- Job: hold the rod cover down in the body of a pneumatic clamp cylinder, and come out again for service.
- Body: M30 x 1 internal thread, 4.5 mm deep from the front face, which is the datum.
- Cover: its 28.4 mm flange presents a flat face 4.5 mm deep. A 22.95 mm pilot stands up from it through the middle.
- Nothing may stand above the front face, where the fixture bolts on.
- Load: 491 N outward in use, 736 N at proof pressure.
- Coolant splash. It is tightened from the front with a face spanner.
- 4,000 needed a year.

The thread gives 4.5 mm of depth. A 3.5 mm nut uses it and stays 1 mm below the mounting face. After the 0.6 mm chamfers, 2.3 mm of thread carries the load. Counting half of that as metal, the shear at proof is 736 / (π × 29 × 2.3 / 2) ≈ 7 MPa, so strength doesn't call for steel.

Brass C360 turns cleanly, doesn't rust in coolant and is unlikely to seize in an aluminium thread. The nut is turned and threaded from thick tube, which wastes little metal round the 23.3 mm bore. That bore clears the pilot by 0.17 mm a side. One cut across the front face makes both spanner notches, 3 mm wide and 1.2 mm deep, and leaves 2.3 mm of nut beneath them.

CAD program (OpenSCAD, mm):

```openscad
// Ring nut. z = 0 is its rear face, which lies on the cover's flange 4.5 mm below the body's front face; +z points out of the body.

$fn = 96;

EDGE = 0.3;  // lead-in at both ends of the bore
NUT_D = 30;
NUT_T = 3.5;
NUT_BORE = 23.3;
NUT_CHAMFER = 0.6;  // down to the root of the thread
NOTCH_W = 3;
NOTCH_DEPTH = 1.2;
eps = 0.01;

module ring() {
    rotate_extrude()
        polygon([
            [NUT_BORE / 2 + EDGE, 0],
            [NUT_D / 2 - NUT_CHAMFER, 0],
            [NUT_D / 2, NUT_CHAMFER],
            [NUT_D / 2, NUT_T - NUT_CHAMFER],
            [NUT_D / 2 - NUT_CHAMFER, NUT_T],
            [NUT_BORE / 2 + EDGE, NUT_T],
            [NUT_BORE / 2, NUT_T - EDGE],
            [NUT_BORE / 2, EDGE]
        ]);
}

difference() {
    ring();
    translate([-NUT_D, -NOTCH_W / 2, NUT_T - NOTCH_DEPTH])
        cube([2 * NUT_D, NOTCH_W, NOTCH_DEPTH + eps]);
}
```
